Units of up to 15 kg, on feet up to 200 mm square, are bolted daily to this spinning face of a test table, through M6 holes every 45° at radii of 54, 72, 90, 108 and 126 mm. Underneath, a spindle 82 mm across locates it with a spigot 50 mm in diameter and 5 mm long, eight M5 threads on a 70 mm circle and a 5 mm dowel, which stands 8 mm out at radius 34 mm, halfway between two of the threads, and brings the unit's wires and an earth wire up through a 30 mm bore. The wires end at two opposite sockets in the face, which have M16 necks 8 mm long and 22 mm flanges, and stand 5 mm proud; the face may be up to 320 mm across, and 20 a year are needed.

Threads that are used every day and a face that must stay flat call for steel. The table is turned from a C45 billet, drilled, ground on its faces, and phosphated against rust.

At 300 mm across it leaves 24 mm outside the last M6 holes. The sockets sit at radius 134 mm, halfway between two rows of holes, where their flanges clear a 200 mm foot by about 13 mm.

The thickness of 30 mm lets the wires run inside: a 13 mm hole, drilled in from the rim at mid-height, passes under each socket and opens into a 46 mm well above the spindle's bore. The sockets' necks end just above it. The well also has a thread for the earth wire.

The M6 threads are blind, so dirt cannot fall through. The M5 heads are sunk 14 mm, below any fixture. The dowel's hole is jig-bored to 0.02 mm from the spigot's bore, so the table goes back on at the same angle.

The model, in CadQuery:

```python
"""Table. The origin is the middle of its face, z down."""

import math
import cadquery as cq

THREAD_PITCH = {4: 0.7, 6: 1}
TAP_DRILL = {4: 3.3, 6: 5}
CLEARANCE = {5: 5.5}
COUNTERBORE = {5: 9.5}
DRILL_POINT = 0.3  # of a 118 degree drill, times its diameter
DOWEL_GRIP = 0.02  # a dowel's hole is reamed this much under size where it is pressed, and over where it slides


def polar(radius, angle):
    return radius * math.cos(math.radians(angle)), radius * math.sin(math.radians(angle))


def ring_of(count, diameter, start=0):
    return [polar(diameter / 2, start + 360 * k / count) for k in range(count)]


TABLE_D = 300
TABLE_T = 30
TABLE_EDGE = 1
TABLE_HOLES = [polar(54 + 18 * k, 45 * row) for row in range(8) for k in range(5)]
TABLE_THREAD, TABLE_THREAD_L = 6, 10
TABLE_SOCKET_RADIUS, TABLE_SOCKET_ANGLES, TABLE_SOCKET_THREAD = 134, (67.5, 247.5), 16
TABLE_WAY_D = 13  # a drill reaches ten diameters
TABLE_SCREW, TABLE_SCREW_SPOTS = 5, ring_of(8, 70)
TABLE_SINK = TABLE_T - 16  # depth of the counterbore
SPINDLE_SPIGOT_D = 50
SPINDLE_SPIGOT_L = 5
TABLE_WELL_D = 46
TABLE_WELL = 17
TABLE_WAY_L = (TABLE_D - TABLE_WELL_D) / 2 + 1.5
TABLE_DOWEL, TABLE_DOWEL_SPOT = (5, 16), polar(34, 157.5)
LUG_T = 0.8
EARTH_SCREW, EARTH_SCREW_L = 4, 8
TABLE_EARTH = (*polar(14, -22.5), TABLE_T - TABLE_WELL)  # in the table's well


def hole_form(*outline):
    """What a drill or tap takes out: (diameter, z) from the mouth down to the point."""
    points = [(0, outline[0][1])] + [(d / 2, z) for d, z in outline]
    return cq.Workplane("XZ").polyline(points).close().revolve(360, (0, 0), (0, 1))


def blind_hole(d, depth):
    return hole_form((d, 0), (d, -depth), (0, -depth - DRILL_POINT * d))


def dowel_hole(d, depth):
    """Reamed to depth, in a pilot hole that goes further."""
    pilot = round(d) - 0.2
    return hole_form((d, 0), (d, -depth), (pilot, -depth), (pilot, -depth - 0.5), (0, -depth - 0.5 - DRILL_POINT * pilot))


def tapped_hole(size, engaged):
    """Tapped two pitches past the screw's tip, and drilled two more."""
    pilot, thread = TAP_DRILL[size], -engaged - 2 * THREAD_PITCH[size]
    floor = thread - 2 * THREAD_PITCH[size]
    return hole_form((size, 0), (size, thread), (pilot, thread), (pilot, floor), (0, floor - DRILL_POINT * pilot))


# Half section, with lead-ins at the outer corners
table_r, spigot_r, well_r = TABLE_D / 2, SPINDLE_SPIGOT_D / 2, TABLE_WELL_D / 2
ledge = TABLE_T - SPINDLE_SPIGOT_L - 1
ledge_edge = 0.45 * (spigot_r - well_r)
table = (
    cq.Workplane("XZ")
    .polyline(
        [
            (0, 0),
            (table_r - TABLE_EDGE, 0),
            (table_r, TABLE_EDGE),
            (table_r, TABLE_T - TABLE_EDGE),
            (table_r - TABLE_EDGE, TABLE_T),
            (spigot_r + TABLE_EDGE, TABLE_T),
            (spigot_r, TABLE_T - TABLE_EDGE),
            (spigot_r, ledge),
            (well_r + ledge_edge, ledge),
            (well_r, ledge - ledge_edge),
            (well_r, TABLE_T - TABLE_WELL),
            (0, TABLE_T - TABLE_WELL),
        ]
    )
    .close()
    .revolve(360, (0, 0), (0, 1))
)

# Screw holes and threads, from the face
face = cq.Workplane(cq.Plane(origin=(0, 0, 0), xDir=(1, 0, 0), normal=(0, 0, -1)))
thread = tapped_hole(TABLE_THREAD, TABLE_THREAD_L).val()
table = (
    table.copyWorkplane(face)
    .pushPoints(TABLE_SCREW_SPOTS)
    .cboreHole(CLEARANCE[TABLE_SCREW], COUNTERBORE[TABLE_SCREW], TABLE_SINK)
    .copyWorkplane(face)
    .pushPoints(TABLE_HOLES)
    .cutEach(lambda loc: thread.moved(loc))
)

# Sockets, and the ways from the rim to the well
table = (
    table.copyWorkplane(cq.Workplane("XY", origin=(0, 0, TABLE_T)))
    .pushPoints([polar(TABLE_SOCKET_RADIUS, angle) for angle in TABLE_SOCKET_ANGLES])
    .hole(TABLE_SOCKET_THREAD)
)
way = (
    blind_hole(TABLE_WAY_D, TABLE_WAY_L)
    .rotate((0, 0, 0), (0, 1, 0), 90)
    .translate((TABLE_D / 2, 0, TABLE_T / 2))
)
for angle in TABLE_SOCKET_ANGLES:
    table = table.cut(way.rotate((0, 0, 0), (0, 0, 1), angle))

# Dowel and earth screw
table = table.cut(
    dowel_hole(TABLE_DOWEL[0] + DOWEL_GRIP, TABLE_DOWEL[1] / 2 + 1).translate((*TABLE_DOWEL_SPOT, TABLE_T))
)
table = table.cut(tapped_hole(EARTH_SCREW, EARTH_SCREW_L - LUG_T).translate(TABLE_EARTH))

result = table
```
